An 810 litre air receiver stands on three legs, and each leg ends in one of these. It spreads the load on a 5 mm steel deck and takes the holding-down bolt. Two receivers per machine make 1,200 pieces a year.

Datum is the bolt's axis, an M16 with a 30 mm washer that goes through the deck from above and screws into a 20 mm thick steel bar welded under the deck. Two upright plates, 8 mm thick, stand on the part. Their outer faces are 115 mm apart, and their lower edges run from 60 mm on the receiver's side of the bolt to 50 mm on the far side.

The legs are joined to the receiver before it meets the deck, and heat pulls them a millimetre or two out of place. The heaviest load is the water test: 810 kg of water and 255 kg of steel on three legs, 3.5 kN each. Indoors, painted.

3.5 kN on a plate of this size is only about 0.3 MPa, so load does not set the thickness; welding does. The uprights are 8 mm thick, and a foot of the same 8 mm S235 takes heat as they do and warps little.

The outline, 110 x 115 mm, follows the uprights exactly. They stand flush with its edges, and the space between them, 99 mm, leaves room for a spanner on the bolt.

The one real choice is the hole. A normal clearance hole for M16 is 17.5 mm, and three welded legs would seldom meet three fixed threads. I make it 20 mm, which allows 2 mm in every direction. With the bolt in the middle, the 30 mm washer still overlaps the edge by 5 mm.

It is laser-cut from plate, hole included, with no bending or machining, then welded and painted with the receiver.

CAD program (CadQuery, mm):

```python
"""Leg foot."""

import cadquery as cq

LEG_W = 115
LEG_T = 8
LEG_R = (205, 240, 350)
LEG_BOLT_R = 300
LEG_HOLE = 20


def make_leg_foot():
    _, heel, toe = (r - LEG_BOLT_R for r in LEG_R)
    return (
        cq.Workplane("XY")
        .center((heel + toe) / 2, 0)
        .rect(toe - heel, LEG_W)
        .extrude(LEG_T)
        .cut(cq.Workplane("XY").circle(LEG_HOLE / 2).extrude(LEG_T))
    )


result = make_leg_foot()
```
